- Centres the rotor of a flooded boat motor at 3,500 rpm, in lake water.
- Datum: outer face of the forward bush; distances run aft along the axis.
- Two plain bushes, 5.0 mm bore, span 0 to 5 and 26 to 31 mm. They run in water, without oil or grease.
- The rotor's hub has a 4.0 mm bore from 31.1 to 36.5 mm, and its rear face must stay clear. The joint is permanent.
- A removable collar, 5.0 mm bore and 5 mm long, centres 2.8 mm ahead of the datum. An M3 set screw clamps it radially.
- A fixed wall stands 8 mm ahead of the datum.
- The propeller is bolted to the hub, so drive torque bypasses this piece. Going astern, 40 N pulls between hub and collar.
- 20 needed a year.

Lake water is both surroundings and lubricant, so the shaft is turned from stainless 316 and its journal is ground. At 4.92 mm it has 0.08 mm of play in the bushes.

The aft end steps down and is knurled to 4.08 mm, for a press fit in the hub's 4.0 mm bore. The shoulder lands on the hub's front face and sets the depth. The end stops 0.3 mm short of the hub's rear face. This joint has to centre the rotor and hold the 40 N astern pull and the bushes' small drag, but drive torque goes from hub to propeller.

Under the collar is a groove 3.2 mm wide and 4.4 mm across. It locates the set screw lengthwise and keeps its burr below the journal, so the collar still slides off and the shaft can be drawn through the bushes. The front end is chamfered and reaches 6 mm ahead, 2 mm short of the wall.

CAD program (OpenSCAD, mm):

```openscad
// Rotor shaft.

$fn = 96;

BELL_Z = [15, 36.5];
BELL_HUB = 31.1;
// 0.08 of play in the bushes; the end over its knurl
SHAFT_D = 4.92;
SHAFT_END_D = 4.08;
SHAFT_FRONT = -6;
GROOVE_D = 4.4;
COLLAR_Z = -2.8;

// A solid of revolution about z through [radius, z] points.
module turned(points) {
    rotate_extrude()
        polygon(points);
}

r = SHAFT_D / 2;
end = SHAFT_END_D / 2;

turned([
    [0, SHAFT_FRONT],
    [r - 0.4, SHAFT_FRONT],
    [r, SHAFT_FRONT + 0.4],
    [r, COLLAR_Z - 1.6],
    [GROOVE_D / 2, COLLAR_Z - 1.6],
    [GROOVE_D / 2, COLLAR_Z + 1.6],
    [r, COLLAR_Z + 1.6],
    [r, BELL_HUB],
    [end, BELL_HUB],
    [end, BELL_Z[1] - 0.8],
    [end - 0.3, BELL_Z[1] - 0.3],
    [0, BELL_Z[1] - 0.3]
]);
```
